- Rotating core of a robot joint. It carries the output bearings and links a strain wave cup to the output spool.
- Datum: the spool end, z = 0.
- Spool: bore Ø24, 3.5 deep, with four M3 screws on Ø17 and a Ø2.5 dowel.
- A fixed cap surrounds the hub with a Ø24.6 bore up to z = 24.9.
- Bearing pair: steel, bore 40, from z = 26.5 to 40.5. A ring nut M40 × 0.5, 2.8 thick, clamps it with 1.5 kN.
- Cup: Ø35 outside, seated at z = 30 inside the bearings, held by six M3 on Ø17. A Ø11 plug centres it, within 0.03 of the bearings' axis.
- 14 N·m of torque; 56 N·m of tilt at launch.
- Deep cold, vacuum.
- Nine a year.

Cold decides the material. Aluminium would shrink away from the steel bearings, while titanium grade 2 stays close to them. The hub is turned, so that bearing seat and cup bore can be held within a 0.02 mm zone.

Since the cup sits inside the bearings, the hub is a bell on a shaft. A Ø37 bore leaves the flexing cup about 1 mm all round. That makes the wall under the bearings 1.5 mm, and 1.05 mm at the thread's relief groove. There the nut's 1.5 kN acts on 125 mm², or 12 MPa.

A Ø43.2 collar stops the inner ring. The shaft is just under Ø24, which fits the spool and clears the cap by 0.3 mm.

The four M3 threads at the shaft's end are the tightest spot. At 56 N·m of tilt the farthest screw sees about 1.6 kN, so they are 7.5 mm deep.

CAD program (build123d, mm):

```python
"""Output hub. Its spool end lies at z = 6 here, so every height is 6 mm more than in the brief."""

import math
from build123d import *

PITCH = {2: 0.4, 2.5: 0.45, 3: 0.5, 4: 0.7}
TAP_DRILL = {2: 1.6, 2.5: 2.05, 3: 2.5, 4: 3.3}  # ISO metric coarse
RUN_OUT = 3  # pitches that a blind hole is drilled past its thread
PILOT_PLAY = 0.04  # comes off each spigot
LEAD_IN = 0.3
DOWEL_TIGHT = 2.48
DOWEL_DEPTH = 5
RING_NUT_H = 2.8
RELIEF_W = 1.1
BEARING_BORE_R = 20
BEARING_W = 7
BEARING_Z = 32.5
BEARING_2_Z = BEARING_Z + BEARING_W
BEARING_TOP = BEARING_2_Z + BEARING_W
COLLAR_R = 21.6
SPLINE_Z = 54.5
CUP_DEPTH = 18.5
CUP_BOSS_R = 11.5
CUP_BORE_R = 5.5
CUP_PCD = 17
CUP_N = 6
CUP_Z = SPLINE_Z - CUP_DEPTH
SHAFT_R, SHAFT_BORE_R, SHAFT_Z, HUB_Z, HUB_BORE_R, HUB_FLOOR, HUB_PILOT_Z = 12, 5, 6, 31.3, 18.5, 35, 32
HUB_SCREW_N, HUB_THREAD, HUB_DOWEL_AT = 4, 7.5, 45
HUB_TOP = BEARING_TOP + RING_NUT_H
HUB_RELIEF_R = 19.55
HUB_RELIEF_Z = BEARING_TOP - LEAD_IN
SEAM = 0.5


def polar(r, angle):
    return r * math.cos(math.radians(angle)), r * math.sin(math.radians(angle))


def circle(pcd, n, start=0):
    return [polar(pcd / 2, start + k * 360 / n) for k in range(n)]


def section(*corners):
    """A half section to revolve about z, from corners (r, z) or (r, z, chamfer)."""
    points = []
    for k, corner in enumerate(corners):
        here = Vector(corner[:2])
        if len(corner) == 2:
            points.append(here)
        else:
            points += [here + (Vector(other[:2]) - here).normalized() * corner[2] for other in (corners[k - 1], corners[(k + 1) % len(corners)])]
    return Face(Wire.make_polygon([(p.X, 0, p.Y) for p in points]))


def holes(points, d, start, end, plane=Plane.XY):
    """Holes along the plane's normal, from start to end."""
    with Locations(*[plane.location * Pos(x, y, (start + end) / 2) for x, y in points]):
        Cylinder(d / 2, abs(end - start), mode=Mode.SUBTRACT)


def tapped(points, m, start, end, plane=Plane.XY):
    """Blind threads from start to end, with the tap drill's run-out beyond."""
    holes(points, m, start, end, plane)
    holes(points, TAP_DRILL[m], start, end + math.copysign(RUN_OUT * PITCH[m], end - start), plane)


def spigot(r):
    return r - PILOT_PLAY / 2


HUB_HOLES, HUB_DOWEL = circle(CUP_PCD, HUB_SCREW_N), [polar(CUP_PCD / 2, HUB_DOWEL_AT)]
CUP_HOLES = circle(CUP_PCD, CUP_N)

thread_start = HUB_RELIEF_Z + RELIEF_W
with BuildPart() as hub:
    revolve(section((SHAFT_BORE_R, SHAFT_Z), (spigot(SHAFT_R), SHAFT_Z, SEAM), (spigot(SHAFT_R), HUB_Z), (COLLAR_R, HUB_Z), (COLLAR_R, BEARING_Z), (BEARING_BORE_R, BEARING_Z),
                    (BEARING_BORE_R, HUB_RELIEF_Z), (HUB_RELIEF_R, HUB_RELIEF_Z), (HUB_RELIEF_R, thread_start), (BEARING_BORE_R, thread_start), (BEARING_BORE_R, HUB_TOP, LEAD_IN),
                    (HUB_BORE_R, HUB_TOP), (HUB_BORE_R, HUB_FLOOR), (CUP_BOSS_R, HUB_FLOOR), (CUP_BOSS_R, CUP_Z), (CUP_BORE_R, CUP_Z, LEAD_IN), (CUP_BORE_R, HUB_PILOT_Z),
                    (SHAFT_BORE_R, HUB_PILOT_Z)), Axis.Z)
    tapped(CUP_HOLES, 3, CUP_Z, CUP_Z - HUB_THREAD)
    tapped(HUB_HOLES, 3, SHAFT_Z, SHAFT_Z + HUB_THREAD)
    holes(HUB_DOWEL, DOWEL_TIGHT, SHAFT_Z, SHAFT_Z + DOWEL_DEPTH)

result = hub.part
```
